A spring balancer relieves a robot's shoulder and pulls on the elbow with up to 14 kN. This eye connects its can to the elbow journal. The can ends in a round steel lid, 230 mm across, whose outer face lies 62 mm from the journal's axis; the pull runs along the can's centre line. The journal carries a maintenance-free spherical plain bearing, 60 mm bore and 90 mm outside, with an outer ring 36 wide that must sit centred on the can. The balancer swings with every stroke, three shifts a day. It is painted with the can and never taken apart. Needed: 500 a year.

A steel lid invites welding, so the eye is a flame-cut S355 plate, 40 mm thick, set upright on it. Only the bearing's seat needs a machine tool.

The head has a radius of 62 mm around a 90 mm seat. That leaves 17 mm of steel each side, and the pull gives 14,000 / (2 × 17 × 40) = 10 MPa, low enough for endless load cycles. From the head the flanks run straight down to a foot 156 mm wide, which lengthens the weld and stays well within the lid.

The seat is milled from one side, 38 deep, with a 0.04 mm press fit. A 2 mm lip with an 82 mm opening remains at the bottom. The 36 mm ring stops against it and so lies exactly in the middle of the plate, with 2 mm to spare on either side.

The part in CadQuery (millimetres):

```python
"""Balancer eye."""

import math
import cadquery as cq

PRESS = 0.04
LEAD_IN = 0.8
CAN_TOP = -62
TOP_EYE_THICKNESS = 40
EYE_R = 62
HALF_WIDTH = 78

# where the flanks run tangentially into the eye
angle = math.pi / 2 - 2 * math.atan2(-CAN_TOP, HALF_WIDTH)
tx, ty = EYE_R * math.cos(angle), EYE_R * math.sin(angle)

result = (
    cq.Workplane("XY")
    .moveTo(-HALF_WIDTH, CAN_TOP)
    .lineTo(HALF_WIDTH, CAN_TOP)
    .lineTo(tx, ty)
    .threePointArc((0, EYE_R), (-tx, ty))
    .close()
    .extrude(TOP_EYE_THICKNESS)
    # the seat, and the opening below it
    .faces(">Z")
    .workplane(origin=(0, 0, TOP_EYE_THICKNESS))
    .cboreHole(82, 90 - PRESS, 38)
    # the seat's lead-in
    .faces(">Z")
    .edges(cq.selectors.RadiusNthSelector(0))
    .chamfer(LEAD_IN)
)
```
